The tray of a quadcopter's slide-in battery, changed by hand without tools. Datum: ground midway between the rotors, tail +y, z up, mm.
- Bay: floor z 8.5, 28.3 wide, stops at y −11.1, ends at y 69.5. Hooks above at z 21.3. Latch recesses in both walls: out to x ±15.1, rear face y 68.15.
- The body's tail ends at y 74; its opening, up to z 23.8, must be closed.
- Lid: 1 thick, underside z 20.1.
- Cell: 25 × 51 × 9.5, centred at y 30.5; it may swell with age.
- Charge board: 24.8 × 13.4 × 0.8, underside z 15.6, centred at y −3.05. Its sockets need openings from z 16.4 up: 11 wide in front, 7.5 wide on the +x side at y −2.
- Expect hundreds of changes. 200,000 a year.

Hundreds of changes make the latches the part to get right. Each is an arm 1.5 mm thick that grows out of the tray's rear corner, with its barb 10.4 mm further back. Passing the bay's wall bends it by 0.65 mm, a strain of 1.5 × 1.5 × 0.65/10.4² = 1.4 %, which ABS bears repeatedly where the root is smooth. The outer face, which this bending stretches, is smooth: it runs straight on into the tray's side wall. The inner face has to turn into the tray's rear wall. A sharp corner there can double the strain, past ABS's yield at about 2.5 %. Bending inward presses that corner together, so it is unlikely to crack, but the arms may take a slight set and hold less. Both corners therefore have a radius of 0.8 mm, half the arm's thickness. Even if the radius stiffens the arm over its whole 0.8 mm, the strain is 1.5 × 1.5 × 0.65/9.6² = 1.6 %, and about 1.2 times that in the radius itself, 1.9 %, which stays below yield. Behind the body the arms end in finger pads with a lip to pull by. The tail plate between them stops the arms before a hard squeeze overbends them.

That plate also closes the body's tail. It stands on a neck that is open below, so the tray moulds without slides.

Walls and floor are 1 mm. The inside is 10.6 mm deep, which leaves the cell 1.1 mm to swell. Two ribs carry the charge board at z 15.6, and stops on their ends hold it against the push of the contacts. The notches for both sockets are open at the top, so the board drops in with its sockets already soldered on.

The part in FreeCAD (millimetres):

```python
"""Battery case."""

import math
import FreeCAD as App
import Part
from FreeCAD import Vector

SLIM_DRAFT = 0.6  # ribs, bosses and bores
WALL = 1.0
PLAY = 0.1
SEAM_Z = 23.8
TAIL_Y = 74
BELLY_Z = 7.5
BELLY_REAR = 69.5
WAIST_X = 45
PACK_Z, PACK_H, PACK_X, PACK_FRONT, PACK_REAR = BELLY_Z + WALL, 12.6, 13.85, -11, 57.5
PACK_TOP = PACK_Z + PACK_H
LATCH_Y, LATCH_BARB, LATCH_T, LATCH_END, LATCH_PAD, LATCH_LIP, LATCH_FALL = 68.1, 0.95, 1.5, 78, 1.2, 1.3, 5
LATCH_ROOT_R = 0.8  # between an arm's inner face and the rear wall, where a sharp corner would yield
TAIL_PLATE_X = PACK_X + LATCH_PAD - LATCH_T - 1.6
CHARGE_RIB_X = 6.9
CHARGE_BOARD_L = 13.4
CHARGE_BOARD_Z = 15.6
CHARGE_BOARD_Y = PACK_FRONT + WALL + 0.25 + CHARGE_BOARD_L / 2
POWER_W = 11
USB_W = 7.5
USB_Y = -2
BOARD_T = 0.8


def lean(height, angle=SLIM_DRAFT):
    return abs(height) * math.tan(math.radians(angle))


def profile(*steps):
    """A closed wire in the XY plane. A step is a corner, or a list [one or two control points, end] for a blend to that end."""
    edges, here = [], Vector(*steps[0])
    for step in (*steps[1:], steps[0]):
        points = [Vector(*p) for p in (step if isinstance(step, list) else [step])]
        if (points[-1] - here).Length > 1e-6:
            if len(points) > 1:
                curve = Part.BezierCurve()
                curve.setPoles([here] + points)
                edges.append(curve.toShape())
            else:
                edges.append(Part.makeLine(here, points[0]))
        here = points[-1]
    return Part.Wire(edges)


def level(z, wire):
    return wire.translated(Vector(0, 0, z))


def rectangle(w, l, at=(0, 0)):
    x, y = at
    return profile((x - w / 2, y - l / 2), (x + w / 2, y - l / 2), (x + w / 2, y + l / 2), (x - w / 2, y + l / 2))


def rounded(w, l, r, at=(0, 0), splines=()):
    """A rounded rectangle, counterclockwise from its front side. The edges numbered in splines are drawn as splines."""
    arcs = []
    for sx, sy, start in ((1, -1, 270), (1, 1, 0), (-1, 1, 90), (-1, -1, 180)):
        centre = Vector(at[0] + sx * (w / 2 - r), at[1] + sy * (l / 2 - r), 0)
        arcs.append(Part.makeCircle(r, centre, Vector(0, 0, 1), start, start + 90))
    edges = []
    for before, arc in zip(arcs[-1:] + arcs[:-1], arcs):
        edges += [Part.makeLine(before.valueAt(before.LastParameter), arc.valueAt(arc.FirstParameter)), arc]
    for i in splines:
        edge = edges[i]
        edges[i] = edge.Curve.toBSpline(edge.FirstParameter, edge.LastParameter).toShape()
    return Part.Wire(edges)


def lofted(wires):
    return Part.makeLoft(wires, True, True)


def rib(w, l, tip, root, at=(0, 0)):
    """A block along z, w x l at its tip and drafted wider toward its root."""
    grow = lean(root - tip)
    return lofted([level(tip, rectangle(w, l, at)), level(root, rectangle(w + 2 * grow, l + 2 * grow, at))])


def block(x0, x1, y0, y1, z0, z1):
    return Part.makeBox(x1 - x0, y1 - y0, z1 - z0, Vector(x0, y0, z0))


def pair(shape):
    return [shape, shape.mirror(Vector(0, 0, 0), Vector(1, 0, 0))]


def pack_outline(inset, splines=()):
    return rounded(2 * (PACK_X - inset), PACK_REAR - PACK_FRONT - 2 * inset, max(1.5 - inset, 0.4), (0, (PACK_FRONT + PACK_REAR) / 2), splines)


def latch_outline(less):
    """A latch arm from the case's shoulder to its finger pad, which ends in a lip to pull by. The tail plate stops it before it yields."""
    x, inside, step, end = PACK_X - less, PACK_X - LATCH_T + less, BELLY_REAR + 0.4, LATCH_END - less
    pad, behind = x + LATCH_PAD, inside + LATCH_PAD
    root, r = PACK_REAR - 0.02 - less, LATCH_ROOT_R  # the radius runs out just under the rear wall's face
    return profile((inside - r, PACK_REAR - 1.6), (x, PACK_REAR - 1.6), (x, LATCH_Y - 3.6), (x + LATCH_BARB, LATCH_Y - 0.8), (x + LATCH_BARB, LATCH_Y - 0.2 - less), (x, LATCH_Y - 0.2 - less),
                   (x, step + less), (pad, step + 0.8 + less), (pad, LATCH_END - 2.2), [(pad, LATCH_END - 1.2 + less), (pad + LATCH_LIP, LATCH_END - 1 + less)], (pad + LATCH_LIP, end),
                   (pad, end), [(behind, end), (behind, LATCH_END - 2.2)], (behind, step + 1.4 - less), (inside, step + 0.5 - less),
                   (inside, root + r), [(inside, root + 0.45 * r), (inside - 0.45 * r, root), (inside - r, root)])


def pad_bevel():
    """The finger pads' tops fall away behind the tail."""
    top = PACK_TOP - WALL
    x = TAIL_PLATE_X + 1
    corners = [(TAIL_Y - 1, top), (LATCH_END + 1, top - LATCH_FALL), (LATCH_END + 1, SEAM_Z), (TAIL_Y - 1, SEAM_Z), (TAIL_Y - 1, top)]
    side = Part.Face(Part.makePolygon([Vector(x, y, z) for y, z in corners]))
    return pair(side.extrude(Vector(WAIST_X - x, 0, 0)))


def tail_plate_outline(less):
    """A bowed plate. Its front is a parabola that peaks at the middle and runs out at the plate's ends."""
    x, y = TAIL_PLATE_X - less, TAIL_Y - 1.4
    peak = y - 0.15 + less
    front = peak - 1.35 * (x / (x + 1)) ** 2
    return profile((x, front), (x, y - less), [(0, y + 2.4 - less), (-x, y - less)], (-x, front), [(0, 2 * peak - front), (x, front)])


def socket_notches():
    low = CHARGE_BOARD_Z + BOARD_T - 0.05
    return [rib(POWER_W + 0.3, 2.4, low, PACK_TOP, (0, PACK_FRONT)), rib(2.4, USB_W + 0.3, low, PACK_TOP, (PACK_X, USB_Y))]


rim = PACK_TOP - WALL
draw = lean(rim - PACK_Z)
case = lofted([level(PACK_Z, pack_outline(draw)), level(rim, pack_outline(0, splines=(3, 4, 7)))])
case = case.makeChamfer(0.45, [e for e in case.Edges if e.CenterOfMass.z < PACK_Z + 0.01])
case = case.fuse(pair(lofted([level(PACK_Z + 0.9, latch_outline(draw - 0.01)), level(rim, latch_outline(0.01))])))
case = case.cut(pad_bevel())
# Tail plate that closes the frame, on a neck that is open below
case = case.fuse(lofted([level(z, tail_plate_outline(less)) for z, less in ((PACK_Z, draw), (rim, 0), (SEAM_Z - 0.2, 0.06))]))
case = case.fuse(pair(rib(WALL, TAIL_Y - PACK_REAR - 0.7, PACK_Z, rim, (6, (TAIL_Y + PACK_REAR) / 2 - 0.85))))
case = case.fuse(block(-6, 6, PACK_REAR - 0.9, TAIL_Y - 1, rim - WALL, rim))
case = case.cut(lofted([level(PACK_Z + WALL, pack_outline(WALL + draw)), level(rim, pack_outline(WALL))]))
# Ribs under the charge board, with a stop behind it; notches for its two sockets
board_end = CHARGE_BOARD_Y + CHARGE_BOARD_L / 2
case = case.fuse(pair(rib(WALL, CHARGE_BOARD_L + 1.8, CHARGE_BOARD_Z, PACK_Z + 0.8, (CHARGE_RIB_X, CHARGE_BOARD_Y + 0.2))))
case = case.fuse(pair(block(CHARGE_RIB_X - WALL / 2, CHARGE_RIB_X + WALL / 2, board_end + PLAY, board_end + PLAY + WALL, CHARGE_BOARD_Z, CHARGE_BOARD_Z + 1.2)))
case = case.cut(socket_notches())

result = case.removeSplitter()
Part.show(result)
```
